Four of these hold a small round deck above the top plate of a drone. A 55 g antenna mast stands on the deck.

- The deck's underside must lie 42 mm above the plate. This height also sets the squeeze of a 2 mm foam seal under the deck, which is meant to be 0.6 mm.
- From below, an M3 x 8 screw passes the 1.2 mm plate. From above, an M3 x 6 screw passes the 1.5 mm deck.
- The deck is taken off for service while the lower screw stays tight. The posts stand inside a closed canopy, whose 58 mm opening the 68 mm deck covers, so no tool reaches them until the deck is off. Both screws have thread lock.
- Load: the mast at 3 g sideways, 1.6 N, acting about 170 mm above the deck.
- 480 pieces a year.

The load is slight: 1.6 N at 170 mm is 0.27 N m, shared by four posts. Threads and handling therefore set the size, not strength. A 6 mm round bar of 6061-T6 leaves 1.5 mm of metal round an M3 thread.

The length is 42 mm, faced on the lathe, because an error here goes straight into the seal's 0.6 mm squeeze. A 2.5 mm hole runs right through, so one drill size serves both threads. Each end is tapped for 8 mm, against screws that reach in 6.8 and 4.5 mm.

When the deck's screw is undone, a plain round post could turn and loosen the one below. Two milled flats, 5 mm across and 6 mm long, take a spanner while the lower screw is tightened on the bench. They lie at mid-length, well clear of both threads. They cannot hold the post when the deck comes off, because the deck and the canopy still shut the spanner out. The lower screw is therefore set in high-strength thread lock, and the deck's screw in low-strength, so that the deck's screw gives first. The lower screw then comes out only with heat, but service leaves it in place. The ends have 0.3 mm chamfers.

The model, in CadQuery:

```python
"""Mast post."""

import cadquery as cq

M3 = 3
M3_CORE = 2.5
POST_D = 6
POST_THREAD = 8  # thread lock: high-strength in the lower one, low-strength in the deck's
POST_FLATS, POST_FLAT_L = 5, 6  # for a spanner
MAST_POST_L = 42
SIDES = (-1, 1)  # one flat on each side

piece = (
    cq.Workplane("XY")
    .circle(POST_D / 2)
    .extrude(MAST_POST_L)
    .edges("%CIRCLE")
    .chamfer(0.3)
    .faces(">Z")
    .workplane()
    .hole(M3_CORE)
    .faces(">Z")
    .workplane()
    .hole(M3, POST_THREAD)
    .faces("<Z")
    .workplane()
    .hole(M3, POST_THREAD)
)

flats = (
    cq.Workplane("XY", origin=(0, 0, MAST_POST_L / 2))
    .pushPoints([(side * POST_FLATS, 0) for side in SIDES])
    .box(POST_FLATS, POST_D, POST_FLAT_L)
)

result = piece.cut(flats)
```
